We need 120 seals a year for the lift-off deckhouse of a small radio-controlled boat, to keep rain and spray out of the battery opening. The seal lies on a flat rim, 109 x 361.5 mm outside, whose top outer edge is chamfered by 3 mm; the rim's long sides are 8 mm wide. Measured from the rim's centre, magnets in 10.2 mm pockets stand at 40 to each side, 166.75 forward and 167.25 aft. They meet their partners in the house and hold its flat floor 2 mm above the rim. The floor's opening begins 47 mm from the centreline. All the magnets together pull with about 80 N, and the house comes off at every battery change.

The magnets fix the gap at 2 mm, so the seal must yield easily or it will hold them apart. I take soft EPDM foam 3 mm thick, squeezed by 1 mm. At about 5 kPa over some 3,560 mm² it pushes back with 18 N, well under the magnets' 80 N.

The rim's chamfer leaves a flat 5 mm wide along the sides. A band 4 mm wide, set 3.5 mm in from the rim's edge, lies on it with 0.5 mm to spare each way, and its inner edge just meets the edge of the floor's opening. That makes the ring 102 x 354.5 mm outside. The inner corners have a radius of 2 mm, and the band passes outside the magnets.

It is laser-cut in one closed ring, which leaves no butt joint to leak. The cutting needs no die.

CAD program (FreeCAD, mm):

```python
"""House gasket."""

import FreeCAD as App
import Part
from FreeCAD import Vector

COAMING_HALF = 54.5
COAMING_Y = (172, 533.5)
RIM_WIDTH = 8
RIM_LEAD_IN = 3
GASKET = 3
GASKET_W = 4


def rounded_box(width, length, radius):
    box = Part.makeBox(width, length, GASKET, Vector(-width / 2, -length / 2, 0))
    return box.makeFillet(radius, [e for e in box.Edges if e.BoundBox.ZLength > GASKET / 2])


inset = (RIM_LEAD_IN + RIM_WIDTH - GASKET_W) / 2
width, length = 2 * (COAMING_HALF - inset), COAMING_Y[1] - COAMING_Y[0] - 2 * inset
outer = rounded_box(width, length, 2 + GASKET_W)
inner = rounded_box(width - 2 * GASKET_W, length - 2 * GASKET_W, 2)

result = outer.cut(inner)
Part.show(result)
```
